Two cables enter a motor's terminal box side by side, and one soft part has to seal both and grip their jackets against 80 N of pull.

From the middle of the outlet face, with x across: the power cable is 15 mm in diameter at x = 6.5, and the feedback cable 9 mm at x = -10.5. Each runs through a conical seat in the metal, 18.6 or 12.6 mm wide at the face, which narrows at 9° a side over a depth of 9 mm. A metal plate of 55.8 by 21.5 mm presses from outside and stops 1 mm from the face. Its stops are 6.4 mm round, at x = ±24. Installers thread the cables through by hand. The motor stands in dust and water jets. Make 6,000 a year.

A cone turns the plate's push into a squeeze on the cable, so sealing and gripping need no further parts. Both cones hang on one web, which puts them at the right spacing and leaves the installer a single piece to handle.

Each cone is 5 mm long and follows the seat's 9°. At its root it is 0.3 mm larger than the seat's mouth, 18.9 and 12.9 mm, and its hole is 0.4 mm smaller than the cable, 14.6 and 8.6 mm. The 2.15 mm wall at the root is thus squeezed by 0.35 mm, or 16 %. The grip on real jackets has to be tested.

The web is 1 mm thick, like the gap, and fills the seam under the plate without holding it off its stops. Slots open to both ends clear the stops by 0.1 mm. I mould it in NBR, with the mould parted at the root of the cones.

The model, in build123d:

```python
"""Entry gasket. Two cones on a web that fills the seam under the entry plate."""

import math
from build123d import *

BOX_W = 56
STEP = 0.2  # between neighbouring faces of the box that are cast or cut apart
GASKET_GAP = 1
OUTLET_W = BOX_W - STEP
OUTLET_H = 21.5
OUTLET_R = 4
ENTRY_SCREW_X = 24
ENTRY_STOP_D = 6.4
ENTRIES = {"Power": (15, 6.5), "Feedback": (9, -10.5)}  # diameter and place of the screened cables 4G2.5 + 1 pair and 5 pairs
CONE_WALL = 1.8
CONE_ANGLE = 9
CONE_L = 5
CONE_SQUEEZE, CABLE_SQUEEZE = 0.15, 0.2  # a side, in the seat and on the cable
DOWN = (Align.CENTER, Align.CENTER, Align.MAX)


def slope(length, angle):
    return length * math.tan(math.radians(angle))


def mirrored(half):
    """An outline from its right half."""
    return half + [(-p[0], *p[1:]) for p in reversed(half)]


def outline(points):
    """A sketch through (x, y) or (x, y, corner radius)."""
    area = sum(a[0] * b[1] - a[1] * b[0] for a, b in zip(points, points[1:] + points[:1]))
    with BuildSketch() as sketch:
        Polygon(*[p[:2] for p in (points if area > 0 else points[::-1])], align=None)
        for x, y, radius in (p for p in points if len(p) == 3):
            fillet(sketch.vertices().sort_by_distance((x, y, 0))[0], radius)
    return sketch.sketch


STOP_ROOM = ENTRY_STOP_D / 2 + 0.1
ENTRY_GASKET = mirrored([(OUTLET_W / 2, -OUTLET_H / 2, OUTLET_R), (OUTLET_W / 2, -STOP_ROOM), (ENTRY_SCREW_X - STOP_ROOM, -STOP_ROOM, STOP_ROOM - 0.1),
                         (ENTRY_SCREW_X - STOP_ROOM, STOP_ROOM, STOP_ROOM - 0.1), (OUTLET_W / 2, STOP_ROOM), (OUTLET_W / 2, OUTLET_H / 2, OUTLET_R)])

with BuildPart() as gasket:
    extrude(outline(ENTRY_GASKET), amount=GASKET_GAP)
    for d, x in ENTRIES.values():
        root = d / 2 + CONE_WALL + CONE_SQUEEZE
        with Locations((x, 0)):
            Cone(root - slope(CONE_L, CONE_ANGLE), root, CONE_L, align=DOWN)
            Hole(d / 2 - CABLE_SQUEEZE)

result = gasket.part
```
